A hand-sized robot car has a gearbox at each wheel. This part closes the gearbox on the wheel side and carries the shaft's outer bearing. Datum: output axis at x = y = 0; z runs toward the wheel; mm.

Requirements:
- Meets the case's rim at z 7: x −31.7 to 12.2, 22.9 wide. The case has two peg holes, 4 mm deep and 1.93 wide below a 0.3 lead-in, at (−20.5, ±8.9), and 1.55 pilot holes at (−28.2, ±7.9), down to z 1, for 2 x 10 tapping screws.
- Output shaft 5.4, pressing with up to 62 N; its collar ends at z 11.5. Its gear: radius 9.35, z 9 to 11.4.
- Steel pin 2 x 12 at x −12, z 1 to 13, held here while gears are stacked on it; they end at z 11.5.
- M3 bolts at (9.4, ±8.75) clamp a flat plate on z 14.
- Wheel hub starts at z 15.6.
- Greased, indoors. Quantity: 10,000 yearly.

The lid doubles as the assembly tray, so it must hold the pin upright by itself. The pin's hole is 1.98 mm, a 0.02 mm press, and opens with a 0.3 mm lead-in.

It is moulded in ABS, 1.35 mm thick at the top and 1.29 mm at the sides. The shaft's bore is 5.52 and runs from z 11.6 to 14. Without its lead-in, 2.1 mm carries the load: 62 / (5.4 x 2.1) = 5.5 MPa, which ABS stands. The same boss stops the shaft's collar with 0.1 mm of play.

Two 1.82 mm pegs enter the case by 1.6 mm and line up the two bores before the screws go in. They are cored from outside, to keep the wall even. The screw heads are sunk to z 11.5. A 10 mm screw then ends at z 1.5, short of the pilot hole's floor, with 5.5 mm in the case. Bosses round the bolt holes reach down to the rim, so the bolts clamp solid plastic and not a hollow box.

The part in CadQuery (millimetres):

```python
"""Gear lid."""

import math
import cadquery as cq

BOX_W = 23  # the gearbox's width in y at z 0, before draft
M3_HOLE = 3.2
SIDES = (1, -1)  # +y, -y


def both(*places):
    return [(x, side * y) for x, y in places for side in SIDES]


BOX_T = 14
BOX_FRONT = 12.3
BOX_REAR = -31.8
BOX_WALL = 1.35
BOX_R = 2.5
BOX_SPLIT, DRAFT, FLOOR_R = BOX_T / 2, 0.6, 0.5
BOLT_X, BOLT_PITCH = 9.4, 17.5
BOLTS, CASE_SCREWS, PEGS = both((BOLT_X, BOLT_PITCH / 2)), both((-28.2, 7.9)), both((-20.5, 8.9))
MODULE = 0.5
STAGES = [(9, 34), (12, 36), (20, 28), (12, 36)]  # pinion, wheel
PIN_X = -MODULE * sum(STAGES[3]) / 2
PIN_D = 2
PIN_L = 12
BOSS_H = 2.4
LEAD_IN = 0.3
PIN_GRIP = 0.02
SHAFT_BORE = 5.52


def rounds(places, d, z):
    return cq.Workplane("XY", origin=(0, 0, min(z))).pushPoints(places).circle(d / 2).extrude(abs(z[1] - z[0]))


def cones(places, r1, r2, z, height):
    cone = cq.Solid.makeCone(r1, r2, height)
    return cq.Workplane("XY", origin=(0, 0, z)).pushPoints(places).eachpoint(lambda loc: cone.moved(loc), True)


def lead_ins(places, d, mouth):
    """A chamfer at the mouth of each hole, from there upward."""
    return cones(places, d / 2 + LEAD_IN, d / 2, mouth, LEAD_IN)


def drafted_box(z, height, inset):
    """The box's outline at z, drawn in by inset and narrowing upward."""
    plan = (
        cq.Sketch()
        .rect(BOX_FRONT - BOX_REAR - 2 * inset, BOX_W - 2 * inset)
        .vertices()
        .fillet(BOX_R - inset * 0.6)
    )
    return (
        cq.Workplane("XY", origin=((BOX_FRONT + BOX_REAR) / 2, 0, z))
        .placeSketch(plan)
        .extrude(height, taper=DRAFT)
    )


def bosses(places, d, floor, top):
    """Drafted bosses that narrow from floor down to top."""
    height = floor - top
    return cones(places, d / 2, d / 2 + height * math.tan(math.radians(DRAFT)), top, height)


def cored(places, d, mouth, end):
    """Drafted holes that narrow to d at their end."""
    return bosses(places, d, mouth, end)


LID_SCREW_Z = BOX_T - 2.5

ceiling, inset = BOX_T - BOX_WALL, BOX_SPLIT * math.tan(math.radians(DRAFT))
cavity = drafted_box(ceiling - BOX_SPLIT, BOX_SPLIT, BOX_WALL).faces(">Z").edges().fillet(FLOOR_R)

lid = (
    drafted_box(BOX_SPLIT, BOX_T - BOX_SPLIT, inset)
    .cut(cavity)
    .union(bosses(BOLTS, 5, ceiling, BOX_SPLIT))
    .union(bosses(CASE_SCREWS, 6, ceiling, BOX_SPLIT))
    .union(bosses(PEGS, 3.6, ceiling, BOX_SPLIT))
    .union(rounds(PEGS, 1.82, (BOX_SPLIT - 1.6, BOX_SPLIT)))
    .faces("<Z")
    .edges()
    .chamfer(0.3)
    .union(rounds([(PIN_X, 0)], 4.2, (BOX_T - BOSS_H, ceiling)))
    .union(rounds([(0, 0)], 8.2, (BOX_T - BOSS_H, ceiling)))
    .cut(rounds([(0, 0)], SHAFT_BORE, (BOX_SPLIT, BOX_T)))
    .cut(rounds([(PIN_X, 0)], PIN_D - PIN_GRIP, (BOX_SPLIT, (BOX_T + PIN_L) / 2)))  # holds the pin while the gears are stacked
    .cut(lead_ins([(0, 0)], SHAFT_BORE, BOX_T - BOSS_H))
    .cut(lead_ins([(PIN_X, 0)], PIN_D - PIN_GRIP, BOX_T - BOSS_H))
    .cut(cored(BOLTS, M3_HOLE, BOX_T, BOX_SPLIT))
    .cut(cored(CASE_SCREWS, 2.2, BOX_T, BOX_SPLIT))
    .cut(cored(PEGS, 1.8, BOX_T, BOX_SPLIT + BOX_WALL))  # keeps the wall even
    .cut(rounds(CASE_SCREWS, 4.1, (LID_SCREW_Z, BOX_T)))
)

result = lid
```
